A pushrod works the right elevon of a drone through this horn, which is bonded between the elevon's two skins.

Datum: the hinge axis at the horn's middle; x forward, z up, mm.

- The elevon's nose is round about the axis, radius 10.7. Behind it tapers to 1 half thickness at x −90. Skin and glue take 0.7.
- The skins are notched 7 wide, from x −8 forward.
- A strip inside the nose has its rear face at x 8.1.
- The 1.5 hinge rod passes through, pushed in from the inboard end. It is carried by other pieces.
- The pushrod is 2 mm wire, parallel to the axis where it enters, 20 below it. It pushes and pulls up to 43 N.
- Travel is 30° each way. The fixed wing's lower skin ends at x 6.2, about 11 below the axis.
- 300 a year, outdoors.

With up to 43 N on an eye 20 mm below the axis, the horn needs a broad hold on the skins. I give it a block 14 mm wide that fills the elevon's section from x −30 to 7.7, with a window through its rear half to save weight.

The arm is 3 mm thick and passes the notch. A straight arm 6 mm wide under the axis would hit the wing: at 30° its front edge would cross the skin's level at x 10, past the skin's end at 6.2. So the arm leaves the elevon behind the axis and curves forward only at the eye. Where it leaves the skin it is about 6 mm wide, and 43 N × 10 mm makes 23 MPa there, about half of what PA12 holds.

The eye is reamed to 2.03 mm. The hinge rod gets a loose 2 mm hole with a funnel at the inboard end. Sintering forms the block and the arm together.

The part in build123d (millimetres):

```python
"""Right horn, drawn in the aircraft's axes: x ahead, y to the left, z up.

The brief's datum lies at (-0.07, -178, 0), and the hinge axis runs 5 degrees aft toward the wing tip.
"""

import functools
import math
from build123d import *

WING_SKIN = 0.5
WING_BOND = 0.2
TENON_FIT = 0.2
RUNNING_FIT = 0.03  # of a stock rod in a reamed hole
LEAD_IN = 0.5
WING = [(44, 150, -78, 14.5, 12), (257, 139, -98, 12.5, 10), (387, 114, -55, 10.5, 8), (552, 82, -74, 7.5, 5.5), (606, 29, -81, 6, 5), (621, 8, -83, 5.5, 4.8), (625, -14, -83, 2.5, 2.2)]
WING_ROOT = 50
WING_EDGE = 1  # half thickness of the trailing edge
HINGE_X, HINGE_SWEEP = 15.5, 5
HINGE_Y = (76, 257, 564)
HORN_Y = 178
ELEVON_TIP, ELEVON_TIP_HALF = 608.5, 2.5
ELEVON_RIB_WIDTH = 14
HINGE_ROD_D = 1.5
NOSE_STRIP = (1.9, 6)
FUNNEL = (1.3, 4)
HORN_R = 20
LINK_THICK = 3
HORN_ARM = [(-7.5, -4), (-2, -4), (-1, -13), (2.4, -17.6), (-2.8, -22), (-7.5, -14)]  # swept back to clear the wing
PUSHROD_D = 2


def at(point, z_dir=(0, 0, 1), x_dir=None):
    return Location(Plane(point, x_dir, z_dir) if x_dir else Plane(point, z_dir=z_dir))


LEFT = (0, 1, 0)


def hinge_x(y):
    return HINGE_X - y * math.tan(math.radians(HINGE_SWEEP))


def hinge(y):
    """A place on the elevon's axis: y runs along the axis, x ahead."""
    return Pos(hinge_x(y), y) * Rot(0, 0, HINGE_SWEEP)


def station(y, rows=WING):
    a, b = next(((a, b) for a, b in zip(rows, rows[1:]) if y <= b[0]), rows[-2:])
    return tuple(u + (v - u) * (y - a[0]) / (b[0] - a[0]) for u, v in zip(a, b))


def hip(y):
    return station(y)[4]


LINKAGE = hinge(HORN_Y)


def block(x, y, z, r=0, mode=Mode.ADD, place=Location()):
    """A box between three pairs of limits; r rounds its upright edges."""
    (x0, x1), (y0, y1), (z0, z1) = sorted(x), sorted(y), sorted(z)
    plane = Plane(place * Pos((x0 + x1) / 2, (y0 + y1) / 2, z0))
    with BuildSketch(plane) as outline:
        RectangleRounded(x1 - x0, y1 - y0, r) if r else Rectangle(x1 - x0, y1 - y0)
    return extrude(outline.sketch, amount=z1 - z0, dir=plane.z_dir, mode=mode)


def prism(points, span, plane=Plane.XY, r=0, mode=Mode.ADD):
    """A polygon on a plane, drawn along the plane's normal between two limits."""
    with BuildSketch(plane.offset(span[0])) as outline:
        Polygon(*points, align=None)
        if r:
            fillet(outline.vertices(), r)
    return extrude(outline.sketch, amount=span[1] - span[0], dir=plane.z_dir, mode=mode)


def posts(places, d, span, mode=Mode.ADD):
    """A cylinder along the z axis of each place, between two limits."""
    with Locations(*[p * Pos(0, 0, sum(span) / 2) for p in places]):
        Cylinder(d / 2, abs(span[1] - span[0]), mode=mode)


def holes(places, d, span):
    posts(places, d, span, Mode.SUBTRACT)


def lead_ins(places, d, width=LEAD_IN, depth=LEAD_IN):
    """Widens the mouth of a hole that runs along the z axis of each place."""
    with Locations(*[p * Pos(0, 0, depth / 2) for p in places]):
        Cone(d / 2 + width, d / 2, depth, mode=Mode.SUBTRACT)


def span(half):
    return (-half, half)


CUT, CLIP = Mode.SUBTRACT, Mode.INTERSECT


def subdivided(rows, step):
    return [tuple(u + (v - u) * k / n for u, v in zip(a, b)) for a, b in zip(rows, rows[1:]) for n in [math.ceil((b[0] - a[0]) / step)] for k in range(n)] + [rows[-1]]


def corner_drop(slope):
    """How far an inner corner lies under the outer one, in walls, where a sloping wall meets an upright end."""
    return math.hypot(1, slope) - slope


@functools.cache
def elevon_body(inset=0.0):
    """Round about the hinge line in front, a wedge behind."""
    rows = [(y, station(y)[2], hip(y)) for y in (WING_ROOT, *(row[0] for row in WING[1:5]))] + [(ELEVON_TIP - inset, station(ELEVON_TIP)[2], ELEVON_TIP_HALF + inset * (1 - corner_drop(1)))]
    wires = []
    for y, tail, half in subdivided(rows, 75):
        x, r, edge = hinge_x(y), half - inset, WING_EDGE - inset * corner_drop((half - WING_EDGE) / (hinge_x(y) - tail))
        wedge = Wire.make_polygon([(x, y, -r), (tail + inset, y, -edge), (tail + inset, y, edge), (x, y, r)], close=False)
        wires.append(Wire([Edge.make_three_point_arc((x, y, r), (x + r, y, 0), (x, y, -r)), *wedge.edges()]))
    return Solid.make_loft(wires, ruled=True)


WING_ROOM = WING_SKIN + WING_BOND
DEEP = span(16)


def nose_strip_plan(ys, more=0):
    edge = [(hinge_x(y) + hip(y) - WING_ROOM - NOSE_STRIP[0] - more, y) for y in ys]
    return edge + [(x + 5, y) for x, y in edge[::-1]]


@functools.cache
def make_left_horn():
    side = Plane(LINKAGE * Rot(90, 0, 0))
    with BuildPart() as horn:
        block((-30, 15), span(ELEVON_RIB_WIDTH / 2), DEEP, place=LINKAGE)
        add(elevon_body(WING_ROOM), mode=CLIP)
        block((-25, -9), span(5), span(10), 2, CUT, Location(side))
        prism(nose_strip_plan(HINGE_Y[:2], 2 * TENON_FIT), DEEP, mode=CUT)
        prism(HORN_ARM, span(LINK_THICK / 2), side)
        posts([Location(side) * Pos(0, -HORN_R)], 7, span(LINK_THICK / 2))
        holes([Location(side) * Pos(0, -HORN_R)], PUSHROD_D + RUNNING_FIT, span(LINK_THICK))
        holes([Location(side)], HINGE_ROD_D + 0.5, span(ELEVON_RIB_WIDTH / 2))
        lead_ins([LINKAGE * at((0, -ELEVON_RIB_WIDTH / 2, 0), LEFT)], HINGE_ROD_D + 0.5, *FUNNEL)
    return horn.part


result = mirror(make_left_horn(), Plane.XZ)
```
